- Three of these sit in each three-jaw chuck, so 1,800 are needed a year. A wrench in any one of them turns the scroll that moves the jaws.
- Places are radii from the chuck's axis, along the pinion's own axis.
- Bearings in the chuck's body: a 12 mm bore from 36 to 46 mm, and a 28 mm bore from 83 mm to the rim at 105 mm. The pinion goes in from the rim.
- Scroll: a crown of 81 bevel teeth from 62 to 82.5 mm, module 2 at 81 mm, flanks at 30 degrees, tapering to the chuck's centre.
- Retaining pin: a 4.5 mm tip at 94 mm, reaching to 12.2 mm from the pinion's axis.
- Wrench: 11 mm square, up to 80 N m.
- Greased, with some chips and coolant.

The pinion has to enter through a 28 mm bore, which limits its teeth. Twelve of module 2 measure 27.2 mm over the tips; thirteen would not pass.

At 80 N m the teeth carry 80 / 0.0107 = 7.5 kN at mid-face. They are the critical place, and their strength is still to be tested. I chose 31CrMoV9 for its strong core. Nitriding hardens the flanks and distorts little, so the journals need only light grinding afterwards.

Journals of 28 and 12 mm, with 0.04 mm of play, hold the pinion on both sides of the teeth. A 19 mm neck behind the teeth lies below their roots, so the cutter runs out before it meets the large journal.

The 11 mm square is broached 13 mm deep, and its drilled hole goes 3 mm further to take the chips. The pin's groove is 4.7 mm wide and 24 mm across at its floor, leaving 4.2 mm of wall at the square's corners. The outer end stays 1 mm inside the rim.

The part in CadQuery (millimetres):

```python
"""Chuck pinion."""

from math import acos, atan2, cos, pi, radians, sin, tan
import cadquery as cq

PLAY = 0.04
EDGE = 0.5

BEVEL_MODULE, BEVEL_TEETH, CROWN_TEETH, BEVEL_FLANK, BEVEL_TIP, BEVEL_ROOT, BEVEL_PLAY = 2, 12, 81, 30, 1.6, 2.3, 0.2
BEVEL_R = BEVEL_MODULE * BEVEL_TEETH / 2
CROWN_R = (63, BEVEL_MODULE * CROWN_TEETH / 2)
PINION_D = 28
PILOT_D = 12
PILOT_R = 38
PINION_END = 104
SQUARE = 11
SQUARE_DEEP = 13
PIN_R = 94
PIN_GROOVE, BEVEL_NECK = (24, PIN_R - 2.35, PIN_R + 2.35), (19, CROWN_R[1], CROWN_R[1] + 3)


def cone(height, r):
    """A height of the bevel teeth at their large end, as it is at radius r of the chuck."""
    return height * r / CROWN_R[1]


def bevel_gap(r):
    """The section of a pinion's tooth gap at radius r of the chuck."""
    base = BEVEL_R * cos(radians(BEVEL_FLANK))
    involute = lambda at: tan(acos(base / at)) - acos(base / at)
    low, high = max(base, BEVEL_R - BEVEL_ROOT + 0.15 * BEVEL_MODULE), BEVEL_R + BEVEL_TIP + 0.1
    side = []
    for at in (low, (low + high) / 2, high):
        a = (pi * BEVEL_MODULE / 2 + BEVEL_PLAY) / 2 / BEVEL_R + involute(at) - involute(BEVEL_R)
        side.append((cone(at * cos(a), r), cone(at * sin(a), r)))
    other = [(x, -y) for x, y in side]
    return (
        cq.Workplane("XY", origin=(0, 0, r))
        .moveTo(cone(high + BEVEL_MODULE, r), 0)
        .lineTo(*side[2])
        .threePointArc(side[1], side[0])
        .threePointArc((cone(BEVEL_R - BEVEL_ROOT, r), 0), other[0])
        .threePointArc(other[1], other[2])
        .close()
        .val()
    )


pilot_r, pinion_r = (PILOT_D - PLAY) / 2, (PINION_D - PLAY) / 2
small, large = (cone(BEVEL_R + BEVEL_TIP, r) for r in CROWN_R)
slope = atan2(large - small, CROWN_R[1] - CROWN_R[0])

# The outline (r, z) of the shaft from the pilot upward, edges broken
PINION = [
    (0, PILOT_R),
    (pilot_r - EDGE, PILOT_R),
    (pilot_r, PILOT_R + EDGE),
    (pilot_r, CROWN_R[0]),
    (small - EDGE, CROWN_R[0]),
    (small + EDGE * sin(slope), CROWN_R[0] + EDGE * cos(slope)),
    (large, CROWN_R[1]),
    (BEVEL_NECK[0] / 2, BEVEL_NECK[1]),
    (BEVEL_NECK[0] / 2, BEVEL_NECK[2]),
    (pinion_r, BEVEL_NECK[2]),
    (pinion_r, PIN_GROOVE[1]),
    (PIN_GROOVE[0] / 2, PIN_GROOVE[1]),
    (PIN_GROOVE[0] / 2, PIN_GROOVE[2]),
    (pinion_r, PIN_GROOVE[2]),
    (pinion_r, PINION_END - EDGE),
    (pinion_r - EDGE, PINION_END),
    (0, PINION_END),
]

part = cq.Workplane("XZ").polyline(PINION).close().revolve(360, (0, 0, 0), (0, 1, 0))

gap = cq.Workplane(obj=cq.Solid.makeLoft([bevel_gap(r) for r in (CROWN_R[0] - 1, CROWN_R[1] + 1)]))
for i in range(BEVEL_TEETH):
    part = part.cut(gap.rotate((0, 0, 0), (0, 0, 1), i * 360 / BEVEL_TEETH))

end = cq.Workplane("XY", origin=(0, 0, PINION_END))
part = part.cut(end.circle((SQUARE + 0.5) / 2).extrude(-SQUARE_DEEP - 3))
part = part.cut(end.rect(SQUARE, SQUARE).extrude(-SQUARE_DEEP))  # for a chuck wrench of 11 square

result = part
```
